Fuses and terminals of a walking exoskeleton sit behind an opening in its back cover, and this lid closes it. The opening is 128 × 58 mm with 6 mm corners, in a flat upright wall 3 mm thick. M5 threaded inserts lie in that wall at mid-height, 72 mm to either side of the middle. Staff take the lid off to change a fuse, so it must come away without disturbing any wire and go back without fumbling. It carries no load beyond a knock, and is used indoors. Two a year, to match the painted cover around it.

The lid must find its own place, so it has a rim that drops into the opening: 2 mm deep, 2.4 thick and 0.4 smaller all round. The rim keeps the lid in line while the two M5 screws go in. Nothing is wired or fixed to it.

The plate is 158 × 64 mm and 2.4 thick. It laps 3 mm over the opening above and below, which hides the gap. At the sides it laps 15 mm, to reach past the inserts and leave 7 mm beyond the screws' centres. The holes are 5.5 mm.

It is printed from PA12 powder, then filled and painted like the wall around it. A flat sheet would be as strong, but it would need a separate rim to locate it.

The model, in build123d:

```python
"""Fuse hatch. Nothing is wired to it; its rim drops into the cover's opening.

y points out of the wall and z up. The wall's outer face lies at y = 284, and the opening's middle at x = 0, z = 984.
"""

import math
from build123d import *

Y = Vector(0, 1, 0)
Z = Vector(0, 0, 1)
CUT = Mode.SUBTRACT
HATCH_W, HATCH_H, HATCH_Z, HATCH_LAP, HATCH_SCREWS = 128, 58, 984, 3, 144  # fuses and terminal strip are reached through it
DESK = ((284, 1030), (222, 1092))
WALL = 2.4
CLEAR = {3: 3.4, 4: 4.5, 5: 5.5, 6: 6.6, 8: 9, 10: 11}


def grid(about, du, dv):
    """The corners of a rectangle du by dv; two points if one of them is 0."""
    return sorted({(about[0] + i * du / 2, about[1] + j * dv / 2) for i in (-1, 1) for j in (-1, 1)})


def outline(nodes):
    """A closed wire through corners (u, v), rounded corners (u, v, radius) and bosses."""
    nodes = [(Vector(n[0], n[1]), *(*n, 0, 0)[2:4]) for n in nodes]
    lines = []
    for (a, _, ra), (b, _, rb) in zip(nodes, nodes[1:] + nodes[:1]):
        out = (b - a).normalized().rotate(Axis.Z, -math.degrees(math.acos((ra - rb) / (b - a).length)))
        lines.append([a + out * ra, b + out * rb, out.cross(-Z)])
    arcs = []
    for k, (at, radius, wrap) in enumerate(nodes):
        before, after = lines[k - 1], lines[k]
        back = radius * math.tan(math.radians(before[2].get_angle(after[2])) / 2)
        if radius:
            before[1], after[0] = at - before[2] * back, at + after[2] * back
        arcs.append([Edge.make_tangent_arc(before[1], before[2], after[0])] if radius or wrap else [])
    return Wire([edge for arc, (a, b, _) in zip(arcs, lines) for edge in (*arc, Edge.make_line(a, b))])


def facing(plane, nodes, way):
    face = Face(plane * outline(nodes))
    return face if face.normal_at().dot(way) > 0 else -face


def front(nodes, y):
    return facing(Plane.XZ.offset(-y), nodes, Y)


def oblong(u0, u1, v0, v1, r=0):
    return [(u0, v0, r), (u1, v0, r), (u1, v1, r), (u0, v1, r)]


def rod(at, way, d, length):
    return Solid.make_cylinder(d / 2, length, Plane(at, z_dir=way))


def drill(spots, way, d, depth):
    add([rod(at, way, d, depth) for at in spots], mode=CUT)


HATCH_SPOTS = [Vector(x, DESK[0][0], z) for x, z in grid((0, HATCH_Z), HATCH_SCREWS, 0)]


def hatch_outline(wider, higher):
    return front(oblong(-HATCH_W / 2 - wider, HATCH_W / 2 + wider, HATCH_Z - HATCH_H / 2 - higher, HATCH_Z + HATCH_H / 2 + higher, 6 + higher), DESK[0][0])


with BuildPart() as hatch:
    extrude(hatch_outline(-0.4, -0.4), -2)
    extrude(hatch_outline(-0.4 - WALL, -0.4 - WALL), -2, mode=CUT)
    extrude(hatch_outline((HATCH_SCREWS - HATCH_W) / 2 + 7, HATCH_LAP), WALL)
    drill(HATCH_SPOTS, Y, CLEAR[5], WALL)

result = hatch.part
```
